A drone's nose and tail arms fold sideways by 90°. This part closes the end of the frame's square tube and forms the fixed half of the joint. Datum: the tube's end, x outward along its axis, y towards the hinge.

- Tube: 45 × 45 × 1.5 mm, with holes for M5 in both side walls at x −13 and −31.
- A union nut, M52 × 1.5, has its thread from x 2 to 14 and a 49.6 mm bore beyond. It clamps the arm's flat face against this part at x 26.
- Hinge axis: vertical, at (26, 13). The arm's two ears are 16.4 mm apart and reach 11.5 mm from the axis, fillets included; the slot between them ends 11 mm beyond the axis. A bought friction insert, with a knurled 12 mm barrel 14.1 mm long and a 6 mm shaft, is pressed in.
- The arm's stop face slopes 49° from its flat face.
- An 8 mm cable crosses the joint beside the hinge and must survive folding.
- Load: 240 N upward, 505 mm beyond the hinge.
- 200 a year, used wet.

Thread, land and nose share one axis, so the part is turned from 6061-T6 bar and then milled to its square plug and knuckle.

The plug is 41.7 mm square and 42 mm long, which leaves 0.15 mm of epoxy all round inside the tube. Four M5 threads back up the bond. The round body behind the thread is wider than the plug and seats on the tube's end. A 29 mm bore passes the cable, and an 8 mm pocket in each corner takes out weight. At the weakest section behind the nut, the bored and pocketed plug, the arm's 128 N m gives only about 16 MPa.

The knuckle is 16 mm high, so the ears have 0.2 mm on each side. Its seat for the insert stops 2 mm short of the far face, and that floor sets the barrel's depth. The stop face slopes 41°, which with the arm's 49° makes the 90° fold. The cable's way is 18 mm wide, on the side away from the hinge, and its mouth is chamfered 1 mm against chafing. The cable can rub further in too, where the way breaks into the 29 mm bore at x 0 and x 8, and on the bore's rear edge at x −42, where it enters; left square, these edges would cut into it. Those at x 8 and x −42 are chamfered 1 mm like the mouth. At x 0 the way reaches 1.5 mm beyond the bore's wall, so it ends there in a 45° slope instead of a ledge.

CAD program (CadQuery, mm):

```python
"""End hinge root."""

import math
import cadquery as cq

X, Y = cq.Vector(1, 0, 0), cq.Vector(0, 1, 0)
SIDES = (1, -1)


def facing(point, way):
    """A place whose z points along way: the mouth of a hole, or the seat of a screw's head."""
    return cq.Location(cq.Plane(origin=point, normal=way))


BEAM, BOX_WALL = 45, 1.5
SIDE_FOLD, END_FOLD = 98, 90
BOND_GAP = 0.15  # epoxy all round the plug in the square tube
PLUG, PLUG_D, PLUG_LENGTH, PLUG_BORE, PLUG_BORE_X = BEAM - 2 * (BOX_WALL + BOND_GAP), 57, 42, 29, 8
ROOT_SCREW_XS = (-13, -31)
PLUG_POCKET_D, PLUG_POCKET_PITCH, PLUG_POCKET_DEPTH = 8, 30, 40  # a lightening hole in each corner
LOCK_D = 52
LOCK_XS = (2.5, 12)
LAND_D = 49.4
PIVOT_X, PIVOT_Y = 26, 13  # the knuckle lies under the union nut
KNUCKLE_R = 8.5
KNUCKLE_H = 16
KNUCKLE_FILLET = 3.5
KNUCKLE_ROOM = 12.5
PIN_D = 6
BUSH_D = 12
BUSH_FLOOR = 2
PIN_PRESS = 0.03
WAY_D, WAY_Y, WAY_EDGE, WAY_END = 18, -7, 1, 2  # cable way beside the knuckle; chamfers where the cable can rub; the 45 degree slope at the way's end
EDGE = 0.5  # lead-in chamfers


def drill(part, places, d, depth):
    """Holes that run into the piece from each place."""
    for place in places:
        part = part.cut(cq.Solid.makeCylinder(d / 2, depth, cq.Vector(0, 0, -depth)).moved(place))
    return part


def mouth_cone(place, d, size):
    return cq.Solid.makeCone(d / 2, d / 2 + size, size, cq.Vector(0, 0, -size)).moved(place)


def lead_in(part, places, d, size=EDGE):
    """Chamfers at the mouths of holes."""
    for place in places:
        part = part.cut(mouth_cone(place, d, size))
    return part


def rod(place, d, length):
    return cq.Solid.makeCylinder(d / 2, length).moved(place)


def knuckle_plan(slope, way):
    """A hinge half from above: its meeting face, the knuckle, and the slope that stops the fold. way: -1 this part, 1 the arm's half."""
    angle = math.radians(slope)
    back = PIVOT_X + way * LAND_D * math.tan(angle)
    far = PIVOT_X + way * 4 * LAND_D
    low = (PIVOT_X, PIVOT_Y - KNUCKLE_R)
    high = (PIVOT_X + way * KNUCKLE_R * math.sin(angle), PIVOT_Y + KNUCKLE_R * math.cos(angle))
    return (
        cq.Workplane("XY")
        .moveTo(PIVOT_X, -LAND_D)
        .lineTo(*low)
        .threePointArc((PIVOT_X - way * KNUCKLE_R, PIVOT_Y), high)
        .lineTo(back, PIVOT_Y + LAND_D)
        .lineTo(far, PIVOT_Y + LAND_D)
        .lineTo(far, -LAND_D)
        .close()
        .extrude(LOCK_D, both=True)
        .edges(cq.selectors.NearestToPointSelector((*low, 0)) + cq.selectors.NearestToPointSelector((*high, 0)))
        .fillet(KNUCKLE_FILLET)
    )


ROOT_END = PIVOT_X + KNUCKLE_R
ROOT_TAPS = [facing(X * x + way * (PLUG / 2), way) for way in (Y, Y * -1) for x in ROOT_SCREW_XS]
PLUG_POCKETS = [facing((-PLUG_LENGTH, s * PLUG_POCKET_PITCH / 2, t * PLUG_POCKET_PITCH / 2), X * -1) for s in SIDES for t in SIDES]
PLUG_BLANK = [(-PLUG_LENGTH, PLUG_D / 2 - 1), (1 - PLUG_LENGTH, PLUG_D / 2), (-3, PLUG_D / 2), (-EDGE, LOCK_D / 2)]
LOCK_RELIEF = [(0, LOCK_D / 2), (0, LAND_D / 2), (LOCK_XS[0], LAND_D / 2), (LOCK_XS[0], LOCK_D / 2)]
NOSE_BLANK = [(LOCK_XS[1], LOCK_D / 2), (LOCK_XS[1] + (LOCK_D - LAND_D) / 2, LAND_D / 2), (ROOT_END + 1, LAND_D / 2)]
BUSH_SEAT = cq.Location(cq.Vector(PIVOT_X, PIVOT_Y, KNUCKLE_H / 2))


def cable_way(part, way, depth):
    """The bore through a hinge half from its meeting face, which looks along way."""
    mouth = facing((PIVOT_X, WAY_Y, 0), way)
    part = part.cut(rod(mouth, WAY_D + 2 * WAY_EDGE, KNUCKLE_R + 1))
    part = drill(part, [mouth], WAY_D, depth)
    return lead_in(part, [mouth], WAY_D, WAY_EDGE)


fold = END_FOLD

root = (
    cq.Workplane("XZ")
    .polyline([(-PLUG_LENGTH, 0), *PLUG_BLANK, *LOCK_RELIEF, *NOSE_BLANK, (ROOT_END + 1, 0)])
    .close()
    .revolve(360, (0, 0, 0), (1, 0, 0))
    .intersect(knuckle_plan(fold - SIDE_FOLD / 2, -1))
    .cut(cq.Workplane("YZ").circle(LOCK_D).rect(PLUG, PLUG).extrude(-PLUG_LENGTH))
)
for s in SIDES:  # room for the arm's ears
    root = root.cut(
        cq.Workplane("XY", origin=(PIVOT_X, PIVOT_Y, s * KNUCKLE_H / 2)).circle(KNUCKLE_ROOM).extrude(s * LAND_D)
    )

bore_mouth = facing((-PLUG_LENGTH, 0, 0), X * -1)
root = drill(root, [bore_mouth], PLUG_BORE, PLUG_LENGTH + PLUG_BORE_X)
root = drill(root, PLUG_POCKETS, PLUG_POCKET_D, PLUG_POCKET_DEPTH)
root = cable_way(root, X, PIVOT_X)
root = lead_in(root, [facing((0, WAY_Y, 0), X)], WAY_D - 2 * WAY_END, WAY_END)  # the way runs out into the bore's wall without a ledge

# the way's edge on the bore's floor; past the bore's wall the chamfer would be a sharp groove
floor_edge = cq.Workplane(obj=mouth_cone(facing((PLUG_BORE_X, WAY_Y, 0), X * -1), WAY_D, WAY_EDGE))
root = root.cut(floor_edge.intersect(rod(facing((0, 0, 0), X), PLUG_BORE, PIVOT_X)))

root = lead_in(root, [bore_mouth], PLUG_BORE, WAY_EDGE)
root = drill(root, [BUSH_SEAT], BUSH_D - PIN_PRESS, KNUCKLE_H - BUSH_FLOOR)
root = drill(root, [BUSH_SEAT], PIN_D + 1, KNUCKLE_H)
root = lead_in(root, [BUSH_SEAT], BUSH_D - PIN_PRESS)
root = drill(root, ROOT_TAPS, 5, PLUG / 2)

result = root
```
